So that a pilot outside the net can tell which way a quadrotor faces, its two front arms each carry a conspicuous body, two a year in all. The arm is a 5 mm plate on edge. With r from the drone's centre and heights from its core's top face, the lower edge climbs from -20.8 mm at r = 112 to -10.9 mm at r = 164, and the upper edge from -0.4 to 1.8 mm. Three 2.3 mm motor wires lie along the upper edge, within 2.3 mm either side of the middle. On one of the two arms a soft 3 mm lead runs beside them, its centre 4.6 mm from the middle and 4.8 mm up at r = 138. The part must fit between a speed controller that ends at r = 107 and a 2.5 mm wide cable tie at r = 167, and stay below 25 mm, under the propeller. It carries no load but its own weight.

A fat spindle shows up from every side, so this one is 52 mm long and swells from 12 mm across at its ends to 26 mm in the middle. It is dyed orange.

It goes on from below, after the arm is built. A slot 5.5 mm wide, open at the top, takes the arm and leaves the wires free above it. The 3 mm lead passes over one flank with only 0.05 mm to spare; it is soft and may rest there. The slot is cut to the slope of the arm's lower edge, 0.1 mm below it. The shell inboard and the thick outer end meet that edge, so the arm sets the body's tilt, and it is glued there. At the inboard end the slot runs right through, and the two flanks are joined by the belly and the outer end.

The body is hollow, with a 1.2 mm wall at its middle. Powder printing forms that cavity in one piece, and the loose powder leaves through the slot.

CAD program (CadQuery, mm):

```python
"""Heading marker. A hollow orange spindle that straddles a front arm from below.

The origin lies on its axis at mid-length, at r = 138 and 9 mm below the core's top face; x points outward along the arm and z up.
"""

import cadquery as cq

PLATE = 2
LOOSE_PLAY = 0.5
UPPER_CORE_Z = -2
LOWER_CORE_Z = -30
EAR_REACH = 74
ARM_TAPER_END = 169
ARM_T = 5
MOUNT_TOP = 2
CLEVIS_H = 12
HEADING_R, HEADING_Z, HEADING_L, HEADING_D = 138, -9, 52, 26
SHELL = 1.2  # wall of printed pieces


def arm_edges(r):
    """Heights of the arm's lower and upper edge on its taper."""
    share = (r - EAR_REACH) / (ARM_TAPER_END - EAR_REACH)
    low = LOWER_CORE_Z + PLATE
    return low + share * (MOUNT_TOP - CLEVIS_H - low), UPPER_CORE_Z + share * (MOUNT_TOP - UPPER_CORE_Z)


def spindle(length, end, middle):
    return (
        cq.Workplane("XY")
        .moveTo(-length, end)
        .lineTo(-length, 0)
        .lineTo(length, 0)
        .lineTo(length, end)
        .threePointArc((0, middle), (-length, end))
        .close()
        .revolve(360, (0, 0, 0), (1, 0, 0))
    )


half, r = HEADING_L / 2, HEADING_D / 2
under = [(x, arm_edges(HEADING_R + x)[0] - HEADING_Z - 0.1) for x in (-half - 1, half + 1)]
arm = (
    cq.Workplane("XZ")
    .polyline([*under, (half + 1, HEADING_D), (-half - 1, HEADING_D)])
    .close()
    .extrude((ARM_T + LOOSE_PLAY) / 2, both=True)
)

result = spindle(half, 6, r).cut(spindle(half - 4, 6.5, r - SHELL)).cut(arm)
```
